- Removable lid over the plug chamber in a robot's forearm; cables enter through it.
- Positions (x, z) in mm from the elbow axis.
- Housing: flat seat from about x = 113 to 293 and z = -39 to 60; the lid may overhang it by 2. The window spans 144 to 277 and -32 to 54. A foam gasket lies in a recess 3.5 mm wide round it.
- M5 threads at (131, -22), (131, 28), (131, 40), (286, 42) and (286, -20). The second and third also hold a cable bracket on the lid, which pulls with up to 100 N.
- Cable entry at (196, 26): body 23.4 x 43.4, long side upright, with M3 screws 27 above and below.
- M5 screw points for earth at (173, 47) and for a cable clip at (180, -20), used from outside.
- Cardboard dust; 1,000 a year.

The lid must press a gasket evenly, carry an earth point and come off for service. I use 3 mm DC01, laser-cut and zinc-plated. Zinc, unlike paint, lets the earth screw connect to the lid and the housing.

At 180 x 98 mm the plate covers the gasket's recess with 2.5 mm to spare above and below, and takes all five screws. The bracket's two screws pass through where the plate lies on solid housing, so the pull goes into the casting.

The opening for the cable entry is 24 x 44 mm, 0.3 mm clear all round. Its M3 threads are tapped straight into the sheet, where they get six turns. An M5 thread would get fewer than four. The earth and clip points therefore have 6.4 mm holes for self-clinching nuts, which sit inside the window, clear of the gasket.

CAD program (CadQuery, mm):

```python
"""Side plate, drawn lying flat: x is the brief's x, y is the brief's z, and z runs outward from the face on the housing."""

import cadquery as cq

CLEAR = {3: 3.4, 4: 4.5, 5: 5.5, 6: 6.6, 8: 9, 10: 11, 12: 14, 16: 18}
CLINCH = {4: (5.4, 7.9), 5: (6.4, 8.7)}  # self-clinching nuts: hole, body
SIDE_T = 3
BRACKET_SCREWS, SIDE_SCREWS = [(131, 28), (131, 40)], [(131, -22), (286, 42), (286, -20)]
ENTRY_AT = (196, 26)
ARM_EARTH = (173, 47)
CLIP_SCREWS = [(180, -20), (80, -30)]
SIDE_NUTS = [ARM_EARTH, CLIP_SCREWS[0]]

window = (
    cq.Workplane("XY")
    .center(*ENTRY_AT)
    .rect(24, 44)
    .extrude(SIDE_T)
    .edges("|Z")
    .fillet(1)
)

plate = (
    cq.Workplane("XY")
    .center(202, 11)
    .rect(180, 98)
    .extrude(SIDE_T)
    .edges("|Z")
    .fillet(14)
    .cut(window)
)

result = (
    plate.faces(">Z")
    .workplane(origin=(0, 0, 0))
    .pushPoints(BRACKET_SCREWS + SIDE_SCREWS)
    .hole(CLEAR[5])
    .pushPoints(SIDE_NUTS)
    .hole(CLINCH[5][0])
    # entry threads
    .center(*ENTRY_AT)
    .polarArray(54 / 2, 90, 360, 2)
    .hole(3)
)
```
